On our sludge robot the head tilts about a crosswise axis, and the sludge flows through that joint. I need the chamber on the axis. Sludge enters from the front through a neck sleeve of 78 mm outside diameter, square to the axis and at the chamber's middle; the sleeve reaches in to 21 mm from the axis and is welded there. It leaves along the axis to the right, through a welded-in spigot of 52.5 bore. The left end gets a welded plate. Both end pieces are made to suit you and need about 11 mm of depth.

Fixed brackets stand 53.8 mm to the left of the middle and 60 to the right. The cradle's floor is 71 below the axis, and saddles made to suit carry the chamber from it. The head can catch a coil with 1.2 kN sideways, 270 below and 347 ahead of the axis. Corrosive sludge, under suction. 12 a year.

A short piece of standard tube does this: 101.6 mm outside, 4 mm wall, in 316 for the sludge. It is sawn to length and one opening is milled, so nothing has to be formed.

The length is 100 mm. That leaves 3.8 mm to the left bracket and 10 to the right one, so the chamber swings free between them. The opening is 78.3 mm, a slip fit for the sleeve, and goes through the front wall only. It leaves a band of 10.85 mm at each end, which is the depth that the end pieces need. Those pieces and the sleeve are welded in, so they close the tube again where the opening has weakened it, and the coil load passes from the sleeve into a closed box.

The tube's radius of 50.8 leaves 20 mm above the cradle's floor for the saddles. Its bore of 93.6 puts the back wall 46.8 behind the axis, and the sleeve ends 21 ahead of it, so sludge has 67.8 mm to turn the corner in. Seen along the axis, the sleeve's end covers 5 mm of the spigot's 52.5 bore and leaves 47 open.

CAD program (FreeCAD, mm):

```python
"""Cross pipe, drawn about its middle: z runs along the head's tilt axis to the left, and x points to the front."""

import FreeCAD as App
import Part
from FreeCAD import Vector

TEE_D, TEE_WALL, TEE_HALF = 101.6, 4, 50
SLEEVE_D = 78


def tube(d, bore, length, base):
    outer = Part.makeCylinder(d / 2, length, base)
    return outer.cut(Part.makeCylinder(bore / 2, length, base))


part = tube(TEE_D, TEE_D - 2 * TEE_WALL, 2 * TEE_HALF, Vector(0, 0, -TEE_HALF))
part = part.cut(Part.makeCylinder((SLEEVE_D + 0.3) / 2, TEE_D, Vector(0, 0, 0), Vector(1, 0, 0)))

result = part
Part.show(result)
```
